The upper ends of a sprung wheel's two guide shafts must be tied together so that they stay parallel. From the midpoint between them, with y pointing outward, the 10 mm shafts stand at x = ±78 mm, and each is gripped below the tie by a bought holder on two M4 screws at y = ±16 mm. A fixed 9.8 mm kingpin passes through at (−27, −26) while the tie moves 36 mm up and 13.7 mm down with the wheel. Under its inner side a cross beam lies 21.5 mm below the tie's underside at ride height. A hanging wheel pulls with about 55 N in all; ten of this hand are made a year.

The load is small, so mild steel sheet of 1.9 mm is enough. It is laser-cut to 177 mm long and folded to 93 mm wide, with a lip down each long edge to stop it flexing.

The two lips differ. On the inner side the tie comes down 13.7 mm toward the beam, leaving 7.7 mm. An 8 mm lip, measured over the sheet, hangs 6.1 mm below the underside and still clears by 1.6 mm. The outer side has nothing beneath it, so that lip is 16 mm.

The kingpin gets a 20 mm hole, about 5 mm clear all round, since it must never guide the plate. The shafts pass through 10.4 mm holes, and the holders do the locating. Three small holes beside the kingpin and two in the outer lip are also cut.

CAD program (CadQuery, mm):

```python
"""Top plate B, the tie between the guide shafts. Y points outward; the origin is on the floor under the midpoint between the shafts,
so at ride height the tie's underside lies at z = 331.5."""

import cadquery as cq

LIGHT = 1.9
CLEAR = {3: 3.4, 4: 4.5, 5: 5.5, 6: 6.6}
SHAFT = 10
TRAIL, SCRUB = 27, 26  # the wheel's centre from its kingpin: toward the middle, and outward
GUIDE_U = 78
TOP_L, TOP_W, TOP_Z, TOP_OUTER_LIP, TOP_INNER_LIP = 177, 93, 331.5, 16, 8
TOP_HOLE_D, TOP_LIP_HOLE_U = 20, 47
HOLDER_SCREW_V = 16
SIDES = (-1, 1)

side, top = TOP_W / 2, TOP_Z + LIGHT

# folded sheet, with an inside radius of one thickness
plate = (
    cq.Workplane("YZ")
    .polyline([
        (-side, top - TOP_INNER_LIP),
        (-side, top),
        (side, top),
        (side, top - TOP_OUTER_LIP),
        (side - LIGHT, top - TOP_OUTER_LIP),
        (side - LIGHT, TOP_Z),
        (-side + LIGHT, TOP_Z),
        (-side + LIGHT, top - TOP_INNER_LIP),
    ])
    .close()
    .extrude(TOP_L / 2, both=True)
)
plate = plate.edges("|X and >>Z[-2]").fillet(LIGHT)
plate = plate.edges("|X and >Z").fillet(2 * LIGHT)

# holes in the top
top_holes = (
    cq.Workplane("XY", origin=(0, 0, TOP_Z))
    .pushPoints([(s * GUIDE_U, 0) for s in SIDES])
    .circle(SHAFT / 2 + 0.2)
    .extrude(LIGHT)
    .rarray(2 * GUIDE_U, 2 * HOLDER_SCREW_V, 2, 2)
    .circle(CLEAR[4] / 2)
    .extrude(LIGHT)
    .pushPoints([(-TRAIL, -SCRUB)])
    .circle(TOP_HOLE_D / 2)
    .extrude(LIGHT)
    .pushPoints([(-TRAIL + x, -SCRUB + y) for x, y in ((16, 0), (-16, 0), (27, 6))])
    .circle(CLEAR[3] / 2)
    .extrude(LIGHT)
)

# holes in the outer lip
lip_holes = (
    cq.Workplane("XZ")
    .pushPoints([(s * TOP_LIP_HOLE_U, top - 10) for s in SIDES])
    .circle(2)
    .extrude(-TOP_W)
)

result = plate.cut(top_holes).cut(lip_holes)
```
